- Cushions a helicopter's springy landing-gear tube inside its clamp, so that the tube can rock as it bends.
- Tube: 36 mm outside, its axis the datum.
- Clamp: two halves, saddle and cap, bored 43.3 mm together and 48 mm long. Each half holds one liner.
- Load: about 5 kN across the tube at a hard landing, with the tube tilting about 3.5° in the clamp.
- Outdoors: rain, sun, mud and the odd splash of fuel or oil.
- 48 a year.

The gap between tube and clamp is (43.3 − 36)/2 = 3.65 mm. A 4 mm chloroprene sheet fills it and is squeezed by 0.35 mm, so the tube sits without rattle. Chloroprene stands weather and some oil.

At 40 mm wide, the 5 kN spreads to 5,000/(36 × 40) = 3.5 MPa. A 3.5° tilt moves the liner's edge by 20 × tan 3.5° = 1.2 mm, which the rubber can give; a bare metal bore would pry at its edges instead. The liner stops 4 mm short of each end of the clamp.

Each liner covers 176°, so the two leave small gaps at the joint and aren't pinched as the cap closes. The shape is only a bent strip: I cut it flat from cured sheet with a knife or a die, bend it into its half of the clamp and glue it there, as it would spring flat again by itself. There is no mould to pay for. It must not be laser-cut: chloroprene gives off hydrogen chloride as it burns, which harms lungs and machine.

The part in OpenSCAD (millimetres):

```openscad
// Saddle liner. Half a bush about y, as thick as it is before the cap squeezes it.

$fn = 96;

LEG_D = 36;

// the tube rocks in rubber as it springs, and doesn't pry its saddles off
LINER_T = 4;
LINER_W = 40;
LINER_ARC = 176;
LINER_SQUEEZE = 0.4;
LINER_R = LEG_D / 2 - LINER_SQUEEZE;

rotate([90, 0, 0])
    rotate_extrude(angle = LINER_ARC)
        translate([LINER_R, -LINER_W / 2])
            square([LINER_T, LINER_W]);
```
